The lid for a toy's plug-in battery closes the case for good and is the face that fingers grip.

Datum: the plane of the case's lower rim.
- The ABS case measures 23.2 x 43.9 mm outside at the rim, with an opening of 21.2 x 41.9 mm.
- A circuit board 0.8 mm thick stands across the case, its middle 4.1 mm behind the case's outer front face. Its lower edge is 1.0 mm inside the rim. Pushing in a USB plug presses it toward the lid with up to 35 N.
- A pouch cell, 20 mm wide with edges rounded by 1.5 mm, also ends 1.0 mm inside the rim and needs that space to swell.
- At the tail a latch 7.2 mm wide hooks up to 1.0 mm under the case's own rim, which must stay bare there.
- With the toy on its wheels the floor is 6.6 mm from the rim.

Yearly need: 200,000.

ABS matches the case, so the two can be solvent-cemented, and nothing is left for a child to unscrew. The lid is injection moulded, 1.1 mm thick with a raised band of 0.5 mm, which leaves 5 mm to the floor.

A lip 0.9 mm high fits the opening with 0.05 mm a side. It runs along the front and both sides, where the cell's round edges leave room, so the flat of the cell can still swell.

A cross rib of the same height ends 0.1 mm short of the board and backs it. The plug's 35 N goes into the cemented lip. Over all its 93 mm² that is 0.4 MPa on average, but the board presses near the front. If only the front and the first 8 mm of each side carry it, about 32 mm², it is 1.1 MPa, which a sound solvent joint in ABS holds several times over.

At the tail a notch of 8.2 x 1.0 mm bares the case's rim for the latch. Five grooves, 1.1 mm wide at 2.1 mm pitch, give the fingers a hold.

The part in build123d (millimetres):

```python
"""Battery lid. The ribbed face of the battery; its lip is solvent-cemented into the case, and a cross rib backs the board.

z = 0 is the floor under the toy's wheels; the case's lower rim is at z = 6.6 (PACK_RIM_Z), with the case above it. The front is toward -y."""

import math
from build123d import *

SIDES = (1, -1)  # left, right
DRAFT = 1  # of the hard plastics
WALL = 1
TRAY_Z = 18.8
LATCH_W = 7.2
PACK_W = 23.4
PACK_Y = (-14.7, 29.4)
PACK_H = 12.2
PACK_WALL = 1.2
PACK_DRAFT = 0.5
PACK_RIM_Z = TRAY_Z - PACK_H
LID_T, LID_RAISE, LID_LIP, LID_PAD_Y = 1.1, 0.5, 0.9, (-8.5, -4)
LID_GROOVES, LID_GROOVE_W, LID_GROOVE_PITCH, LID_DASHES_Y = 5, 1.1, 2.1, (-1.5, 3, 17, 21.5)
CARD_T = 0.8
CARD_Y = -10.1


def tan(degrees):
    return math.tan(math.radians(degrees))


def flipped(points):
    return [(-p[0], *p[1:]) for p in points]


def block(x, y, width, length, z0, z1, draft=DRAFT, radius=0):
    """A drafted block, width by length at z0, narrowing toward z1."""
    high, way = abs(z1 - z0), math.copysign(1, z1 - z0)
    less = high * tan(draft)
    solid = Solid.make_wedge(width, high, length, less, less, width - less, length - less, Plane((x - width / 2, y + way * length / 2, z0), (1, 0, 0), (0, -way, 0)))
    return solid.fillet(radius, solid.edges().group_by(Axis.Z)[1]) if radius else solid


taper = PACK_H * tan(PACK_DRAFT)
front, rear, half = PACK_Y[0] + taper, PACK_Y[1] - taper, PACK_W / 2 - taper
width, length, middle = PACK_W - 2 * PACK_WALL + 0.1, PACK_Y[1] - PACK_Y[0] - 2 * PACK_WALL + 0.1, sum(PACK_Y) / 2
shoulder, face, band = PACK_RIM_Z - LID_T, PACK_RIM_Z - LID_T - LID_RAISE, (LID_GROOVES + 1) * LID_GROOVE_PITCH / 2 - LID_GROOVE_W / 2
with BuildPart() as part:
    add(block(0, middle, width, rear - front, PACK_RIM_Z, shoulder, 0, 1))
    fillet(part.edges().group_by(Axis.Z)[0], 0.7)
    with BuildPart() as raised:  # a pad as wide as the case, and the ribbed band that runs from it
        with BuildSketch(Plane.XY.offset(PACK_RIM_Z)):
            side = [(half - 0.8, front), (half, front + 0.8), (half, LID_PAD_Y[0]), (half - 2.6, LID_PAD_Y[0]), (band, LID_PAD_Y[1]), (band, middle + length / 2)]
            Polygon(*side, *flipped(side)[::-1], align=None)
        extrude(amount=face - PACK_RIM_Z)
        chamfer(raised.edges().group_by(Axis.Z)[0], 0.2)
    add(block(0, rear, LATCH_W + 1, 2 * (rear - middle - length / 2), PACK_RIM_Z, face, 0), mode=Mode.SUBTRACT)  # the latch takes the case's own rim
    with BuildSketch(Plane.XY.offset(PACK_RIM_Z)):  # the lip runs along the front and both sides, under the cell's round edges
        with Locations((0, middle)):
            RectangleRounded(width, length, 0.6)
        with Locations((0, middle + WALL)):
            Rectangle(width - 2 * WALL, length, mode=Mode.SUBTRACT)
        with Locations((0, CARD_Y - CARD_T / 2)):
            Rectangle(width - WALL, WALL)
    extrude(amount=LID_LIP)
    with BuildSketch(Plane.XY.offset(face)):
        with Locations((0, (LID_PAD_Y[1] + 1 + rear + 1) / 2)):
            with GridLocations(LID_GROOVE_PITCH, 0, LID_GROOVES, 1):
                SlotOverall(rear - LID_PAD_Y[1], LID_GROOVE_W, rotation=90)
    extrude(amount=LID_RAISE, mode=Mode.SUBTRACT)
    with BuildSketch(Plane.XY.offset(shoulder)):
        with Locations(*[(s * (band + 1.4), y) for s in SIDES for y in LID_DASHES_Y]):
            SlotOverall(3, 1, rotation=90)
    extrude(amount=0.2, mode=Mode.SUBTRACT)

result = part.part
```
